We need the floor panel of a TV console that stands on two legs. Take x from the cabinet's middle and y from its front.

- Above: end panels at x = ±725 to ±750 and dividers at ±232 to ±250, all reaching y = 460. Their lower ends have 8 mm dowel holes 20 deep at y = 64 and 384, and 3.5 mm pilots 28 deep at y = 96 and 352, all at x = ±737.5 and ±241.
- Three 4 mm backs reach 6 below the uprights: 475.2 wide at x = 0, front face y = 442; 486.2 wide at x = ±487.5, front face y = 426.
- Below: legs at x = ±596 to ±650, with M6 threads 25 long in their tops at x = ±623, y = 96 and 364. Between the legs a pine beam, 40 wide and 110 high, lies against the panel's underside at y = 210 to 250 and carries the dividers.

An end panel can bring down 950 N. Goods must stand flat on the floor. Front and ends get 2 mm edge band. Yearly need: 2,000.

The end panels stand outside the legs, so this panel works as a short cantilever. From the leg's outer face to the end panel's middle is 87.5 mm, and 950 N there gives 83 Nm. In 25 mm MDF, 458 mm deep, that is about 1.7 N/mm².

It is routed from faced sheet, 1,496 x 458 mm, which the bands bring to 1,500 x 460. From above come the dowel holes, 12 deep, and three grooves 4.5 wide and 6 deep. The grooves stop under the uprights, so their round ends stay hidden and clear of the backs' corners.

From below, eight countersunk 5.5 mm holes take 5 x 50 screws, which reach 25 mm into the uprights. Four 7 mm holes lead M6 bolts to the legs. Each starts in a recess 20 across and 6 deep, which sinks a low head and an 18 mm washer below the floor and leaves 19 mm of board under them.

The part in CadQuery (millimetres):

```python
"""Bottom."""

import cadquery as cq

WIDTH = 1500
DEPTH = 460
THICK, BOARD = 25, 18  # top, bottom and sides; dividers, shelves and doors: the nearest stock sheets
BAND_T = 2  # oak-print ABS edge band
OPEN_W = 464  # centre bay
LEG_T = 3 * BOARD
LEG_INSET = 100
BACK_INSET = 18
BACK_STAGGER = 16  # the bay backs stand further in, so that a divider's two grooves don't lie opposite
GROOVE_W = 4.5
GROOVE_DEEP = 6
PITCH = 32
FIXING_YS = (3 * PITCH, 11 * PITCH)  # cams and carcass screws, from the front
DOWEL_D = 8
DOWEL_IN_FACE = 11
SCREW_HEAD = 7
SCREW_CLEAR = 5.5
RECESS_D = 20
RECESS_DEEP = 6
M6_CLEAR = 7
END_ROOM = 1  # a blind hole is this much deeper than what goes into it

HANDS = (-1, 1)
SIDE_X, DIVIDER_X = WIDTH / 2 - THICK, OPEN_W / 2
BAY_W = SIDE_X - DIVIDER_X - BOARD
BAY_X = SIDE_X - BAY_W / 2
BACK_Y = DEPTH - BACK_INSET
BAY_BACK_Y = BACK_Y - BACK_STAGGER
GROOVES = [(x, y + GROOVE_W / 2, w + 2 * (GROOVE_DEEP + GROOVE_W))  # middle and length, in top and bottom
           for x, y, w in ((-BAY_X, BAY_BACK_Y, BAY_W), (0, BACK_Y, OPEN_W), (BAY_X, BAY_BACK_Y, BAY_W))]
LEG_X = WIDTH / 2 - LEG_INSET - LEG_T
LEG_BOLT_Y = DEPTH / 2 - FIXING_YS[0]
DOWEL_YS = (FIXING_YS[0] - PITCH, FIXING_YS[1] + PITCH)
UPRIGHT_XS = [s * x for x in (SIDE_X + THICK / 2, DIVIDER_X + BOARD / 2) for s in HANDS]


def deck(z, way):
    """What top and bottom share: the slab, with the backs' grooves and the dowel holes in its face at z."""
    slab = cq.Workplane("XY", origin=(0, BAND_T, 0)).box(
        WIDTH - 2 * BAND_T, DEPTH - BAND_T, THICK, centered=(True, False, False))
    for x, y, length in GROOVES:
        slab = slab.cut(
            cq.Workplane("XY", origin=(x, y, z)).slot2D(length, GROOVE_W).extrude(-way * GROOVE_DEEP))
    return (
        slab.copyWorkplane(cq.Workplane("XY", origin=(0, 0, z)))
        .pushPoints([(x, y) for x in UPRIGHT_XS for y in DOWEL_YS])
        .hole(DOWEL_D, DOWEL_IN_FACE + END_ROOM)
    )


bottom = (
    deck(THICK, 1)
    # the underside, looking up: its local x runs along y
    .copyWorkplane(cq.Workplane("YX"))
    .pushPoints([(y, x) for x in UPRIGHT_XS for y in FIXING_YS])
    .cskHole(SCREW_CLEAR, SCREW_HEAD, 90)
    .copyWorkplane(cq.Workplane("XY", origin=(0, DEPTH / 2, THICK)))
    .rarray(2 * LEG_X + LEG_T, 2 * LEG_BOLT_Y, 2, 2)
    .cboreHole(M6_CLEAR, RECESS_D, RECESS_DEEP)
)

result = bottom
```
